Behind a servo motor's rear bearing sits a holding brake, and behind that an encoder. This housing encloses the first and carries the second. Heights count from its front joint face.

- Front: fits a 73 mm spigot, 3.5 mm long, with an O-ring. The spigot's end has three M3 threads at radius 33 mm, at 30°, 150° and 270°.
- Brake: 68 mm across, up to 41.3 mm; notches in its rim, 6 mm wide and 3 mm deep, let screws pass at 30°, 150° and 270°; three screw heads at radius 30 mm (90°, 210°, 330°) reach 43 mm.
- Encoder: seat at 48 mm, with a 20 mm pilot, 2 mm long, that centres it on the shaft. Two M3 screws at radius 29.5 mm, at 0° and 180°, enter 4.5 mm.
- Rear cover: joint at 44.5 mm, bore 75 mm and 4 mm deep. Four M3 screws enter 5 mm at (20, 36), (-36, 20), (-20, -36) and (36, -20).
- Outside: within 80 mm square; 10 mm bolt heads on a 90 mm circle must pass at 45°.
- Water jets; 20,000 a year.

The shape is a deep cup with a floor, which a die casts in one pull; A380 is used, with the joints and the encoder's bore turned afterwards.

The floor lies between 44 and 48 mm. That clears the brake's highest screw heads by 1 mm and puts the encoder's seat on the floor's rear face. Two bosses, 1.5 mm high inside, lengthen the encoder's threads to 5.5 mm, so its screws don't break through. They stand at 0° and 180°, away from the screw heads.

Inside, 1.5° of draft narrows the room from 72.4 to about 70 mm, which still leaves 1 mm round the brake. The outside tapers by 0.5°.

Three long M3 screws go through the floor and past the brake into the front neighbour, so no heads show outside. The rear spigot, 74.96 mm across, has an O-ring groove. The cover's threads are blind, 6.5 mm deep, in the ears outside that ring.

The model, in build123d:

```python
"""Brake housing."""

import functools
import math
from build123d import *

SIDE = 80
FLAT = 48  # each of the four flat sides
WAIST = 79  # across the relieved corners
EDGE_R = 2
DRAFT = 0.5  # outside of the die castings
CORE_DRAFT = 3
STOCK = 0.5  # on their machined faces
LEAD_IN = 0.5
ROOT_R = 0.4  # in turned corners
HOUSING_AT = 111.5
COVER_AT = 156
EAR = (20, 36)  # first of the rear cover's four screws
M3_CLEAR = 3.4
SMALL_SPIGOT, LARGE_SPIGOT, SPIGOT_L = 73, 75, 3.5
SPIGOT_PLAY = 0.04
MOUTH_L = 4  # bore that takes a spigot
GROOVE_FROM = 0.9
GROOVE_W = 1.4
GROOVE_DEPTH = 0.8
BOSS_W = 6.5
SCREW_ANGLE = 30  # first of the three long screws
HOUSING_SCREW_R = 33
HOUSING_L = COVER_AT - HOUSING_AT
HOUSING_WALL, HOUSING_DRAFT, HOUSING_BOSS_H = 4, 1.5, 1.5
COVER_TAP, COVER_DRILL = 6.5, 8
BASE_PILOT_D = 20
FOOT_R = 29.5
LOW = (Align.CENTER, Align.CENTER, Align.MIN)


def slope(degrees):
    return math.tan(math.radians(degrees))


def polar(radius, degrees):
    return radius * math.cos(math.radians(degrees)), radius * math.sin(math.radians(degrees))


def circle_of(radius, count, first=0):
    return [polar(radius, first + 360 * k / count) for k in range(count)]


def pinwheel(x, y):
    return [(x, y), (-y, x), (-x, -y), (y, -x)]


COVER_SCREWS = pinwheel(*EAR)
HOUSING_SCREWS = circle_of(HOUSING_SCREW_R, 3, SCREW_ANGLE)
FEET = circle_of(FOOT_R, 2)


def section(corners, plane=Plane.XZ):
    """A closed outline through (radius, z) corners; a third number rounds that corner."""
    with BuildSketch(plane) as outline:
        Polygon(*[corner[:2] for corner in corners], align=None)
        for r, z, *radius in corners:
            if radius:
                fillet(outline.vertices().sort_by_distance((r, z, 0))[0], radius[0])
    return outline.sketch


def body_outline(z, inset=0.0):
    """Four flats, with the corners relieved down to the waist for the mounting bolts."""
    with BuildSketch(Plane.XY.offset(z)) as outline:
        Circle(WAIST / 2 - inset)
        Rectangle(SIDE - 2 * inset, FLAT - 2 * inset)
        Rectangle(FLAT - 2 * inset, SIDE - 2 * inset)
        fillet(outline.vertices(), EDGE_R)
    return outline.sketch


def drafted_body(length, inset=0.0):
    """The outline as a die casting has it: from its front stock, narrowing toward the rear."""
    with BuildPart() as body:
        extrude(body_outline(-STOCK, inset), amount=STOCK + length)
        draft(body.faces() - body.faces().filter_by(Axis.Z), Plane.XY.offset(-STOCK), DRAFT)
    return body.part


def spigot(d, z, way=1):
    """Corners of a spigot, from its root on the joint face at z to its end."""
    r, end = (d - SPIGOT_PLAY) / 2, z + way * SPIGOT_L
    return [(r, z, ROOT_R), (r, end - way * LEAD_IN), (r - LEAD_IN * slope(30), end)]


def groove(d, z, way=1):
    """Corners of the O-ring groove in that spigot."""
    near, far, floor = z + way * GROOVE_FROM, z + way * (GROOVE_FROM + GROOVE_W), d / 2 - GROOVE_DEPTH
    return [(d / 2, near), (floor, near), (floor, far), (d / 2, far)]


def mouth(d, z, way=1):
    """Corners of the lead-in of a bore that starts at z."""
    return [(d / 2 + LEAD_IN, z), (d / 2, z + way * LEAD_IN)]


def drill(places, d, depth, tap=None, tap_depth=None):
    """Blind holes that end in the drill's point, and their thread at the major diameter."""
    r = d / 2
    top = [(tap / 2, 0), (tap / 2, -tap_depth), (r, -tap_depth)] if tap else [(r, 0)]
    with BuildPart() as hole:
        revolve(section([(0, 0), *top, (r, -depth), (0, -depth - r * slope(20))]), Axis.Z)
    return [Pos(place) * hole.part for place in places]


OUTSIDE = 56
HOUSING_REAR = [(OUTSIDE, HOUSING_L), *spigot(LARGE_SPIGOT, HOUSING_L)]
HOUSING_MOUTH = [*mouth(SMALL_SPIGOT, 0), (SMALL_SPIGOT / 2, MOUTH_L, ROOT_R), (SMALL_SPIGOT / 2 - 1, MOUTH_L)]
HOUSING_BORE = [*mouth(BASE_PILOT_D, HOUSING_L + SPIGOT_L, -1), (BASE_PILOT_D / 2, HOUSING_L + SPIGOT_L - HOUSING_WALL - 1)]


@functools.cache
def housing_casting():
    rear, floor = HOUSING_L + SPIGOT_L + STOCK, HOUSING_L + SPIGOT_L - HOUSING_WALL
    plug, room, hole = LARGE_SPIGOT / 2 + 0.4, SMALL_SPIGOT / 2 - 0.3, BASE_PILOT_D / 2 - STOCK
    with BuildPart() as casting:
        add(drafted_body(HOUSING_L + STOCK))
        with Locations((0, 0, HOUSING_L + STOCK)):
            Cone(plug + SPIGOT_L * slope(CORE_DRAFT), plug, SPIGOT_L, align=LOW)
        revolve(section([(0, -STOCK), (room, -STOCK), (room - floor * slope(HOUSING_DRAFT), floor, 1), (hole + 0.25, floor), (hole - 0.1, rear), (0, rear)]), Axis.Z, mode=Mode.SUBTRACT)
        with Locations(*[(x, y, floor - HOUSING_BOSS_H) for x, y in FEET]):
            Cone(BOSS_W / 2, BOSS_W / 2 + 0.4, HOUSING_BOSS_H + 1, align=LOW)
    return casting.part


rear, stop = HOUSING_L + SPIGOT_L, HOUSING_BORE[-1][1]
with BuildPart() as housing:
    add(housing_casting())
    revolve(section([(OUTSIDE, 0), *HOUSING_MOUTH, (BASE_PILOT_D / 2, MOUTH_L), (BASE_PILOT_D / 2, stop), *HOUSING_BORE[-2::-1], *HOUSING_REAR[::-1]]), Axis.Z, mode=Mode.INTERSECT)
    revolve(section(groove(LARGE_SPIGOT, HOUSING_L)), Axis.Z, mode=Mode.SUBTRACT)
    with Locations(*[(x, y, rear) for x, y in HOUSING_SCREWS]):
        Hole(M3_CLEAR / 2, HOUSING_WALL + 2)
    with Locations(*[(x, y, rear) for x, y in FEET]):
        Hole(3 / 2, HOUSING_WALL + HOUSING_BOSS_H)
    add(drill([(x, y, HOUSING_L) for x, y in COVER_SCREWS], 2.5, COVER_DRILL, 3, COVER_TAP), mode=Mode.SUBTRACT)

result = housing.part
```
